A rod antenna on a drone's landing leg needs a conducting ground plane, which also carries the antenna. Datum: the antenna's axis, with y outward from the craft and z up, both in the plane of the plate.

- The radiator is an 85 mm rod, square to the plate.
- Its coaxial jack has a 6.35 mm thread, and the jack's flange must make electrical contact with the plate.
- Metal should reach at least 40 mm from the axis in every direction.
- The plate lies flat against a leg, with M3 screws at (34.1, 13) and (27.3, 33).
- Antenna and jack weigh about 20 g. Landing shock is 60 m/s².
- It is used outdoors.
- 10 a year.

The plate has to conduct, and the jack must touch bare metal. Copper sheet does both without a coating or a contact washer.

It is an 88 mm square, so the nearest edge is 44 mm from the radiator. At 1.2 mm thick it weighs about 83 g, four times as much as the antenna it carries. Under 60 m/s² the two together pull with only 6 N, mostly in the plane of the plate.

The jack goes through a 6.5 mm hole in the middle. Two 3.4 mm holes match the leg's screws, and the nearest edge is 8 mm from them. Because both lie to one side, the jack and its lead stand clear of the leg.

Everything is one flat outline, so the laser cuts it in a single operation. The corners are rounded to 2 mm.

The part in build123d (millimetres):

```python
"""Probe plate. Copper sheet"""

import math
from build123d import *

ARM_Z = 295
M3_CLEAR = 3.4
SKID_Y = 282
SKID_Z = 21
LEG_TOP, LEG_KNEE = (182, ARM_Z), (246, 150)
RUNG_Z = (220, 132, 46)
SMA_HOLE_D = 6.5
PROBE_PLATE_W, PROBE_PLATE_T, PROBE_AT, PROBE_SCREW_Z = 88, 1.2, (-218, 119), 152


def leg_y(z):
    """The leg's centre line, an arc from the arm through the knee to the skid."""
    arc = Edge.make_three_point_arc(LEG_TOP, LEG_KNEE, (SKID_Y, SKID_Z))
    return round(arc.arc_center.X + math.sqrt(arc.radius**2 - (z - arc.arc_center.Y) ** 2), 1)


RUNGS = [(leg_y(z), z) for z in RUNG_Z]
PROBE_SCREW = (leg_y(PROBE_SCREW_Z), PROBE_SCREW_Z)


def holes(places, d):
    with Locations(*places):
        Circle(d / 2, mode=Mode.SUBTRACT)


with BuildPart() as part:
    with BuildSketch():
        RectangleRounded(PROBE_PLATE_W, PROBE_PLATE_W, 2)
        holes([(0, 0)], SMA_HOLE_D)
        holes([(y + PROBE_AT[0], z - PROBE_AT[1]) for y, z in (RUNGS[1], PROBE_SCREW)], M3_CLEAR)
    extrude(amount=PROBE_PLATE_T)

result = part.part
```
